This is the floor of a spraying drone's six-sided body. From its centre, y rearward, arms lie every 60° from x. Their root sockets bear on it out to 200 mm, with M3 threads at 177 and 195, 17.5 either side. M3 spacers stand at radius 128, 14° either side of each arm. Between arms, 2 mm panels stand at radius 184, with 9 mm tabs 55 either side of their middle. Leg brackets take M4 at x ±125.7 and ±149.7, y ±50.5 and ±81.5. M3 posts carry a circuit board (±40, ±23) and six lead clips (radius 74, 11 anticlockwise). A 36 x 18 battery socket sits at (0, 128), with M3 at ±23, and an M12 gland at (-30, 152). Each arm pulls outward with 1.1 kN; a touchdown puts 27 kg at 3 g on one skid. Spray gets in. We need 200 a year.

Everything here is a flat pattern of holes, so I cut it from sheet by water jet in one pass and anodise it against the spray. A laser would melt the edges, and 7075 then tends to crack finely, at the very holes where a landing bends the plate. The landing sets the gauge. In 2.5 mm 7075 I estimate 140 MPa per g with the craft on one skid, so 3 g gives 420 against a yield of 500; that is close and needs a test. Going to 3 mm would add about 0.17 kg.

Flight is easy by comparison: 1.1 kN over four M3 screws bears 275 / (3 x 2.5) = 37 MPa.

The outline is a hexagon with its corners cut flat at 202 mm, just past the root sockets' seats, and rounded by 8 mm. The tab slots are 14 x 2.2 mm, which leaves the tabs room lengthwise and 0.2 mm across. Screw holes are 3.4 and 4.5 mm. Two 4 mm drains lie near the front and rear edges.

CAD program (FreeCAD, mm):

```python
"""Lower plate."""

import math
import FreeCAD as App
import Part
from FreeCAD import Vector

ARMS = 6
ARM_Z = 402
M3_CLEAR, M4_CLEAR = 3.4, 4.5
BODY_FLAT, BODY_FLAT_HALF = 202, 25  # the corner flat at each arm
BODY_GAP = 40
LOWER_T = 2.5
BODY_SIDE = BODY_FLAT * math.cos(math.radians(30)) + BODY_FLAT_HALF / 2
LOWER_TOP = ARM_Z - BODY_GAP / 2
LOWER_Z = LOWER_TOP - LOWER_T
PANEL_R = 184
TAB_AT = 55
TAB_SLOT_L = 14
TAB_SLOT_W = 2.2
SPACER_R = 128
SPACER_ANGLE = 14
GLAND_HOLE = 12.3
PUMP_GLAND = (-30, 152)
DRAIN_R, DRAIN_D = 165, 4
ROOT_FACE = 200
ROOT_SCREWS = [(x, y) for x in (-5, -23) for y in (-17.5, 17.5)]
SKID_X = 270
FOAM_D = 32
LEG_Y = 66
SPLAY = 20
SKID_Z = FOAM_D / 2
BRACKET_SCREWS = [(u, y) for u in (-12, 12) for y in (-15.5, 15.5)]
LEG_SPAN = (LOWER_Z - SKID_Z) / math.cos(math.radians(SPLAY))
LEG_TOP_X = SKID_X - LEG_SPAN * math.sin(math.radians(SPLAY))
BOARD_SCREWS = [(x, y) for x in (-40, 40) for y in (-23, 23)]
CLIP_AT = (74, 11)
MAIN_Y = 128
MAIN_SIZE = (36, 18)
MAIN_PITCH = 46


def polar(r, angle, side=0):
    """The point r out and side across on the ray at that angle."""
    c, s = math.cos(math.radians(angle)), math.sin(math.radians(angle))
    return (r * c - side * s, r * s + side * c)


def cut_hexagon(side, flat):
    """A hexagon whose corners, which point along the arms, are cut flat."""
    half = 2 * (side - flat * math.cos(math.radians(30)))
    return [polar(flat, 60 * k, s * half) for k in range(ARMS) for s in (-1, 1)]


ROOT_HOLES = [polar(ROOT_FACE + x, 60 * k, y) for k in range(ARMS) for x, y in ROOT_SCREWS]
SPACERS = [polar(SPACER_R, 60 * k + s * SPACER_ANGLE) for k in range(ARMS) for s in (-1, 1)]
LEGS = [(sx, sy) for sx in (-1, 1) for sy in (-1, 1)]
BRACKET_HOLES = [(sx * LEG_TOP_X + u, sy * LEG_Y + y) for sx, sy in LEGS for u, y in BRACKET_SCREWS]
MAIN_HOLES = [(s * MAIN_PITCH / 2, MAIN_Y) for s in (-1, 1)]
CLIP_POSTS = [polar(CLIP_AT[0], 60 * k, CLIP_AT[1]) for k in range(ARMS)]
DRAINS = [polar(DRAIN_R, a) for a in (90, 270)]


def round_corners(solid, radius):
    """The solid with its upright edges rounded."""
    return solid.makeFillet(radius, [e for e in solid.Edges if e.BoundBox.ZLength > LOWER_T / 2])


def holes(d, points):
    """Cylinders of diameter d through the plate at the points."""
    return [Part.makeCylinder(d / 2, LOWER_T, Vector(x, y, 0)) for x, y in points]


def tab_slot(angle, side):
    """A slot for a panel's tab, long across the ray at that angle."""
    r = TAB_SLOT_W / 2
    h = TAB_SLOT_L / 2 - r
    a, b, end_1, c, d, end_2 = [
        Vector(*polar(PANEL_R + u, angle, side + v), 0)
        for u, v in ((-r, -h), (-r, h), (0, h + r), (r, h), (r, -h), (0, -h - r))
    ]
    wire = Part.Wire([
        Part.LineSegment(a, b).toShape(),
        Part.Arc(b, end_1, c).toShape(),
        Part.LineSegment(c, d).toShape(),
        Part.Arc(d, end_2, a).toShape(),
    ])
    return Part.Face(wire).extrude(Vector(0, 0, LOWER_T))


def plate_outline():
    """The outline, with the panels' slots and the holes for roots and spacers."""
    points = [Vector(x, y, 0) for x, y in cut_hexagon(BODY_SIDE, BODY_FLAT)]
    face = Part.Face(Part.makePolygon(points + points[:1]))
    plate = round_corners(face.extrude(Vector(0, 0, LOWER_T)), 8)
    slots = [tab_slot(30 + 60 * k, y) for k in range(ARMS) for y in (-TAB_AT, TAB_AT)]
    return plate.cut(slots + holes(M3_CLEAR, ROOT_HOLES + SPACERS))


cuts = holes(M3_CLEAR, BOARD_SCREWS + CLIP_POSTS + MAIN_HOLES)
cuts += holes(M4_CLEAR, BRACKET_HOLES)
cuts += holes(DRAIN_D, DRAINS)
cuts += holes(GLAND_HOLE, [PUMP_GLAND])

# battery socket
length, width = MAIN_SIZE[0] + 0.6, MAIN_SIZE[1] + 0.6
socket = Part.makeBox(length, width, LOWER_T, Vector(-length / 2, MAIN_Y - width / 2, 0))
cuts.append(round_corners(socket, 2.2))

result = plate_outline().cut(cuts)
Part.show(result)
```
